- Cross member at the free end of an insulated ceiling hatch, between its two skins; it carries the lock.
- Datum: x = 0 at the hatch's free edge, y = 0 on the centreline, z = 0 on the outer skin's inside. The inner skin lies at z = 30.
- Side rails: inner faces at y = ±264.5. Their upper 11 mm may be housed to locate this piece.
- A rubber seal presses on the rim at z = 19, over the first 15 mm from the free edge.
- The lock covers x = 27 to 73 and y = ±27. Its 20 mm hub passes right through at (50, 0) and must turn freely. Four 3.5 mm wood screws at x = 37 and 63, y = ±21 reach 19 mm into this piece.
- A 200 N tug on the locked hatch pulls the nearer screws by about 140 N each.
- Heated room below, cold loft above. 20,000 a year.

Wood screws need solid timber, and the skins need a glue face, so this is a spruce board crosscut from planed stock. I make it 80 mm wide: the lock ends at 73 mm, so its whole footprint stands on timber.

The lower 19 mm fits between the side rails, 529 mm long. The upper 11 mm runs on by 10 mm at each end and drops into the rails' housings, so the piece finds its own place during gluing. The same 11 mm step, cut back 15 mm along the free edge, forms the rim for the seal.

The hub gets a 20.5 mm through bore. The four screw pilots are 2.5 mm and 20 mm deep, 1 mm deeper than the screws reach, so the points don't bottom.

The model, in FreeCAD:

```python
"""Lock rail."""

import FreeCAD as App
import Part
from FreeCAD import Vector

STEEL = 3
PLAY = 0.5
FRAME_L = 1175
FRAME_W = 676
BOARD = 18
INSIDE_L, INSIDE_Y = FRAME_L - 2 * BOARD, FRAME_W / 2 - BOARD
END_GAP, SIDE_GAP = 3, STEEL + PLAY
HATCH_L, HATCH_Y, HATCH_T, SKIN = INSIDE_L - 2 * END_GAP, INSIDE_Y - SIDE_GAP, 36, 3
RIM_W, RIM_T = 15, 22
CORE_T, STEP = HATCH_T - 2 * SKIN, HATCH_T - SKIN - RIM_T
RAIL_W = 52
LOCK_RAIL_W = 80
LAP = 10
CORE_Y = HATCH_Y - RAIL_W
LOCK_X = -HATCH_L + 50
LOCK_PILOT_D = 2.5
LOCK_PILOT_DEEP = 20
LOCK_SCREW_XS = (-13, 13)
LOCK_SCREW_YS = (-21, 21)
LOCK_SCREWS = [(x, y) for x in LOCK_SCREW_XS for y in LOCK_SCREW_YS]
HUB_HOLE = 20.5


def cross_member(width, rim):
    """Its ends lap into the side rails' housings; it reaches from x = 0 to width, with the rim's rebate at x = 0."""
    lower = Part.makeBox(width, 2 * CORE_Y, CORE_T - STEP, Vector(0, -CORE_Y, 0))
    upper = Part.makeBox(
        width - rim, 2 * (CORE_Y + LAP), STEP, Vector(rim, -CORE_Y - LAP, CORE_T - STEP)
    )
    return lower.fuse(upper).removeSplitter()


hub_x = HATCH_L + LOCK_X
holes = [Part.makeCylinder(HUB_HOLE / 2, CORE_T, Vector(hub_x, 0, 0))]
for x, y in LOCK_SCREWS:
    holes.append(
        Part.makeCylinder(
            LOCK_PILOT_D / 2, LOCK_PILOT_DEEP, Vector(hub_x + x, y, CORE_T - LOCK_PILOT_DEEP)
        )
    )

result = cross_member(LOCK_RAIL_W, RIM_W).cut(holes)
Part.show(result)
```
